This part closes the end of a bridge beam, a tube 150 mm wide and 400 mm high, and holds what surrounds it. Measure from the tube's centre, forward and up. A bellows frame lies against the inner face: its front edge is at 245 and its rear edge at -120; its top rises from 228 at the front to 339 at -45 and then runs level. It is held by M6 screws at (25, 275) and (-75, 295). A servo 100 mm square, centred at (152, 0), with sockets reaching 75 below its centre, must pass through lengthwise. Four 16 mm posts for a sheet cover are welded outside at 200 and -75, at heights 180 and -170. The beam is stress-relieved after welding. Yearly need: 240.

One flat plate can hold bellows, cover posts and beam end together, so I cut it from 10 mm S235 and weld it to the tube. Its outline follows the bellows frame, so the pleats have the same edge behind them at the top and both sides. The lower edge runs level with the tube's underside.

The servo has to come out without dismantling the bridge. A window 108 mm wide leaves 4 mm on each side of it. In height it runs from 54 above the servo's centre to 110 below, which clears the sockets and leaves 35 mm for plugs and fingers. Its corners have 6 mm radius.

An 80 mm hole at the tube's centre opens the hollow, so that air can leave during welding and stress relief. Two 6.6 mm holes take the bellows screws, whose threads are in the frame. Every opening is laser-cut in one setting.

The model, in OpenSCAD:

```openscad
// Bridge end plate.
//
// x and z are the machine's: x runs to the rear, z up from the floor, and the tube's centre is at x = 975, z = 1775.
// y runs along the tube, from the middle of the plate's thickness.

$fn = 96;

CLEAR_6 = 6.6;
LARGE_AXIS = 52;  // the screw's distance from its seat
PAD_T = 25;
END_T = 10;
BRIDGE_BEAM = [150, 400, 10];
BRIDGE_X = 900;
BRIDGE_Z = 1575;
BRIDGE_MID = [BRIDGE_X + BRIDGE_BEAM[0] / 2, BRIDGE_Z + BRIDGE_BEAM[1] / 2];
CROSS_SCREW_X = BRIDGE_X - PAD_T - LARGE_AXIS;
BRIDGE_FOLD = [[730, 1580], [730, 2003], [1020, 2114], [1095, 2114], [1095, 1580]];
BRIDGE_FOLD_SCREWS = [[950, 2050], [1050, 2070]];

module oblong(u0, u1, v0, v1, radius) {
    offset(r = radius)
        offset(delta = -radius)
            translate([u0, v0])
                square([u1 - u0, v1 - v0]);
}

// The plate's outline in (x, z), down to the bottom of the beam.
module outline() {
    x0 = BRIDGE_FOLD[0][0];
    x1 = BRIDGE_FOLD[4][0];
    crown = [for (i = [1:3]) BRIDGE_FOLD[i]];
    polygon(concat([[x0, BRIDGE_Z]], crown, [[x1, BRIDGE_Z]]));
}

module bridge_end_plate() {
    rotate([90, 0, 0])
        linear_extrude(height = END_T, center = true)
            difference() {
                outline();
                // the servo goes in here
                oblong(CROSS_SCREW_X - 54, CROSS_SCREW_X + 54, BRIDGE_MID[1] - 110, BRIDGE_MID[1] + 54, 6);
                translate(BRIDGE_MID)
                    circle(d = 80);
                for (p = BRIDGE_FOLD_SCREWS)
                    translate(p)
                        circle(d = CLEAR_6);
            }
}

bridge_end_plate();
```
